Between the tops of a robot's two columns, just under its head, a front piece has to tie the columns together and close the view inside. The columns' inner faces stand at y ±137. The piece's face leans back by 22 degrees; u counts up that face from its lower edge, below which a carriage passes, with 14 mm to spare at its highest. M3 screws come through the columns at u 12 and 44, 12 mm behind the face. The head's floor begins at u 59. Two infrared sensors look out at u 52, y ±24, and need a free view. Loudspeakers in the columns sound into the space behind both ends. Expect a sideways push of 50 N between the columns. It is an indoor robot, built once a year.

I make this a shallow tray, open at the top: a face 274 long and 57 high, with a 21 mm flange bent back at each end to lie against the column, and one of 10 mm along the lower edge. Pressed-in nuts in the end flanges take the screws, since there is no room for a spanner behind. It is laser-cut and bent from 1.21 mm 5052 sheet.

The sensors look through a notch 100 mm wide, cut from u 26 up through the top edge. Below it a strip of 26 mm is left, and this is what ties the columns. Without the lower flange nothing would stiffen the face between the columns, and it could bow over its whole 274 mm. As a pin-ended strut of that length the strip would buckle at π² x 70,000 x 3.84 / 274² = 35 N, and the wider ends raise this only to about 43 N, less than the push of 50 N. The lower flange makes the strip an angle of 26 x 10 mm, whose least second moment of area is about 175 mm⁴. Still taken as pin-ended, it bows only at π² x 70,000 x 175 / 274² = 1,610 N, over thirty times the push. As the face leans back, this flange hangs 4 mm below it, which leaves 10 of the 14 mm over the carriage.

For the loudspeakers each end has 25 holes of 3 mm, in a square grid of 7 mm pitch round y ±108.

CAD program (CadQuery, mm):

```python
"""Cross beam, drawn flat: x is the brief's y, y is its u, and the front of the face lies at z = 1.21."""

import cadquery as cq

SKIN = 1.21
CLINCH = {3: (4.2, 6.3, 1.5), 4: (5.4, 7.9, 2), 5: (6.4, 8.7, 2)}  # hole, body, height
COLUMN_Y = 137
BEAM_L = 57
SETBACK = 2 * SKIN  # from the outside of a flange to its bend line


def flange(origin, out, normal, height, length):
    """An edge flange bent down from the bend line at origin, running against the normal."""
    return (
        cq.Workplane(cq.Plane(origin, out, normal))
        .moveTo(-0.5, 0)
        .lineTo(0, 0)
        .tangentArcPoint((SKIN, -SKIN))
        .lineTo(SKIN, SKIN - height)
        .lineTo(2 * SKIN, SKIN - height)
        .lineTo(2 * SKIN, -SKIN)
        .tangentArcPoint((-2 * SKIN, 2 * SKIN))
        .lineTo(-0.5, SKIN)
        .close()
        .extrude(-length)
    )


flat_x = COLUMN_Y - SETBACK
lower = flange((1 - flat_x, SETBACK, 0), (0, -1, 0), (-1, 0, 0), 10, 2 * flat_x - 2)  # the lower flange keeps the face from bowing
side = flange((flat_x, SETBACK + 1, 0), (1, 0, 0), (0, -1, 0), 21, BEAM_L - SETBACK - 1)

beam = (
    cq.Workplane("XY", origin=(0, SETBACK, 0))
    .box(2 * flat_x, BEAM_L - SETBACK, SKIN, centered=(True, False, False))
    .union(lower)
    .union(side)
    .union(side.mirror("YZ"))
)

screws = (
    cq.Workplane("YZ")
    .pushPoints([(v, SKIN - 12) for v in (12, 44)])
    .circle(CLINCH[3][0] / 2)
    .extrude(COLUMN_Y + 1, both=True)
)
beam = beam.cut(screws)

# window for the infrared sensors
window = (
    cq.Workplane("XY", origin=(0, 26, 0))
    .box(100, BEAM_L + 10 - 26, SKIN, centered=(True, False, False))
    .edges("|Z")
    .fillet(5)
)
beam = beam.cut(window)

for x in (-108, 108):  # loudspeaker vents
    vents = cq.Workplane("XY", origin=(x, 30, 0)).rarray(7, 7, 5, 5).circle(1.5).extrude(SKIN)
    beam = beam.cut(vents)

result = beam
```
